Control wires reach our breaker as forks, 7 mm wide, for M3 screws. We need the metal terminal under each screw in the lower row of the terminal block: 24 a breaker, 96,000 a year.

Measure from the screw's axis and from the block's face on which the terminal lies. The ways are 9.75 apart, with 8.25 clear between barriers, and a small rib begins 4.5 above the axis. The wall behind the face is 2.5 thick. It has a round hole of 4.7 on the axis and, 5.8 below it, a slot 3.8 wide and 1.7 high. At the face the slot is opened upward, to 3.8 below the axis and 1.2 deep, which leaves room for a bend. The block is hollow behind the wall and ends 17 behind the face.

A 0.75 mm² wire is soldered on 6 to 9 mm beyond that end; the upper row's joints lie nearer to the block. The terminal must neither turn when the screw is tightened nor fall out without it. Circuits carry 230 V and are fused at 6 A.

An angle does both jobs: its head lies under the fork, and its tail leads the current through the wall to the solder joint. It is stamped from 1.5 mm brass, which conducts, solders and is soft enough to stake; 96,000 a year pay for the tool.

The head is 7 wide, like the fork. A collar, 4.5 in diameter and 1.3 high, lengthens the M3 thread to 2.8 mm, or 5.6 turns instead of 3, and sits in the round hole. The tail in its slot stops the terminal from turning.

The tail is 3.6 wide, which leaves 9.75 − 3.6 = 6.15 mm to the next one. Behind the wall two lugs are staked out of its edges, 0.6 mm each, so that it measures 4.8 there and cannot come back through the slot. The notches left by them narrow it to 2.4: 6/(2.4 x 1.5) = 1.7 A/mm². It reaches 27 behind the face, and an eye of 1.5 near its end holds the wire for soldering.

The model, in FreeCAD:

```python
"""Terminal. A brass angle on z = 0 with a tapped collar; its tail is staked behind the block's wall, and takes the loom's wire in its eye.

z = 0 is the block's face; z points out of it along the screw's axis, and y points up."""

from math import cos, radians, sin

import FreeCAD as App
import Part
from FreeCAD import Vector


def about(middle, width):
    return (middle - width / 2, middle + width / 2)


SIDES = (-1, 1)
TERMINAL_T, TERMINAL_W, TERMINAL_DROP = 1.5, 7, 5.8
TERMINAL_TAILS, TERMINAL_EYE = (27, 12), (1.5, 2.5)  # the tiers' tails stand 10 and 5 out of the block; the solder eye, and its place from the end
TAIL_W = 3.6  # leaves 6 between neighbouring tails
TERMINAL_COLLAR, TERMINAL_LUG = (4.5, 1.3), (0.6, 1)  # the collar round its thread; the lugs staked out of its tail's edges
BLOCK_WALL = 2.5


def strip(thickness, radius, width, end, drop, tail):
    """A sheet on z = 0, from y = end to a tail about y = -drop, bent with this inside radius."""
    x = -width / 2
    outer, inner = -drop - thickness / 2, -drop + thickness / 2
    y, z = inner + radius, -radius  # the middle of the bend

    def bend(r):
        return Vector(x, y - r * sin(radians(45)), z + r * cos(radians(45)))

    a, b = Vector(x, end, 0), Vector(x, end, thickness)
    c, d = Vector(x, y, thickness), Vector(x, outer, z)
    e, f = Vector(x, outer, -tail), Vector(x, inner, -tail)
    g, h = Vector(x, inner, z), Vector(x, y, 0)
    wire = Part.Wire([
        Part.LineSegment(a, b).toShape(),
        Part.LineSegment(b, c).toShape(),
        Part.Arc(c, bend(radius + thickness), d).toShape(),
        Part.LineSegment(d, e).toShape(),
        Part.LineSegment(e, f).toShape(),
        Part.LineSegment(f, g).toShape(),
        Part.Arc(g, bend(radius), h).toShape(),
        Part.LineSegment(h, a).toShape(),
    ])
    return Part.Face(wire).extrude(Vector(width, 0, 0))


def box(*spans):
    """A box from its spans in x, y and z."""
    corner = Vector(*[min(span) for span in spans])
    return Part.makeBox(*[abs(b - a) for a, b in spans], corner)


tail = TERMINAL_TAILS[0]
staked = True

t, (collar, height), (lug, long) = TERMINAL_T, TERMINAL_COLLAR, TERMINAL_LUG
neck = -BLOCK_WALL - long
sheet = about(-TERMINAL_DROP, t)

terminal = strip(t, 1.2, TERMINAL_W, 4, TERMINAL_DROP, tail)
terminal = terminal.fuse(Part.makeCylinder(collar / 2, height, Vector(0, 0, -height)))
terminal = terminal.cut(Part.makeCylinder(3 / 2, height + t, Vector(0, 0, -height)))
terminal = terminal.cut(Part.makeCylinder(TERMINAL_EYE[0] / 2, t, Vector(0, sheet[0], TERMINAL_EYE[1] - tail), Vector(0, 1, 0)))
for s in SIDES:
    terminal = terminal.cut(box((s * TAIL_W / 2, s * TERMINAL_W), (-TERMINAL_DROP - t, -TERMINAL_W / 2), (-tail, t)))
if staked:
    terminal = terminal.fuse(box(about(0, TAIL_W + 2 * lug), sheet, (neck, -BLOCK_WALL)))
    for x in about(0, TAIL_W):
        terminal = terminal.cut(box(about(x, 2 * lug), sheet, (neck - long, neck)))

result = terminal.removeSplitter()
Part.show(result)
```
